A small hand slide shifts a gas torch 50 mm along the seam, and you have its screw, 200 a year. All positions count from the near end of the slide's brass frame, which is 98 mm long. A 13.5 mm recess runs from 0 to 8, then a 10.2 mm bore to 14. An open window follows to 90, and an 8 mm bore goes through the far wall. A flat disc covers the near end. In the window moves a brass rider, 26 mm long, with an M10 thread of 1.5 mm pitch. Outside the far end sits a hand knob with an 8 mm bore, 20 mm deep, and a 3 mm cross hole for a pin, 6 mm from its near face. The rider is pushed with up to 50 N either way and must stay where it is put. End play should be barely felt.

The screw has to go in from the near end, so it gets thinner step by step: a 13 mm head, the M10 thread, then a 7.96 mm journal. The head runs from 2 to 8 mm, bears on the bottom of the recess and stays clear of the disc.

The thread fills the window, from a relief groove at 14 to 17 mm up to about 89 mm. Its lead angle is 3 degrees, so friction holds the rider without a lock.

The journal passes the far wall and reaches 16 mm into the knob. A 3 mm cross hole at 104.1 mm takes a pin that sets the knob 0.1 mm off the frame. Frame, screw and knob can each be out by as much, so this hole is drilled at assembly, through the knob's own, with the head pulled against the recess and a 0.1 mm feeler under the knob. Head and knob thus trap the frame between them with 0.1 mm of play. At 50 N strength hardly matters, so I use free-cutting steel, turned and threaded from 13 mm bar.

The part in CadQuery (millimetres):

```python
"""Fine screw."""

import cadquery as cq

KNOB_PIN = 6
FRAME_L = 98
WINDOW_L = 76
WINDOW_AT = 52
EDGE = 0.5  # outer square corners are broken by this

SCREW_HEAD, FINE_JOURNAL = 8, 8
FINE_THREAD = (WINDOW_AT - WINDOW_L / 2, WINDOW_AT + WINDOW_L / 2)

r, end = FINE_JOURNAL / 2 - 0.02, FRAME_L + 0.1 + 16
screw = (
    cq.Workplane("XZ")
    .polyline([
        (0, 2),
        (6.5 - EDGE, 2),
        (6.5, 2 + EDGE),
        (6.5, SCREW_HEAD - EDGE),
        (6.5 - EDGE, SCREW_HEAD),
        (5, SCREW_HEAD),
        (5, FINE_THREAD[0]),
        (3.9, FINE_THREAD[0]),
        (3.9, FINE_THREAD[0] + 3),
        (5, FINE_THREAD[0] + 3),
        (5, FINE_THREAD[1] - 1.5),
        (r, FINE_THREAD[1] - 0.5),
        (r, end - EDGE),
        (r - EDGE, end),
        (0, end),
    ])
    .close()
    .revolve(360, (0, 0), (0, 1))
)
pin_hole = cq.Workplane("YZ", origin=(-6, 0, FRAME_L + 0.1 + KNOB_PIN)).circle(3 / 2).extrude(12)
screw = screw.cut(pin_hole)

result = screw
```
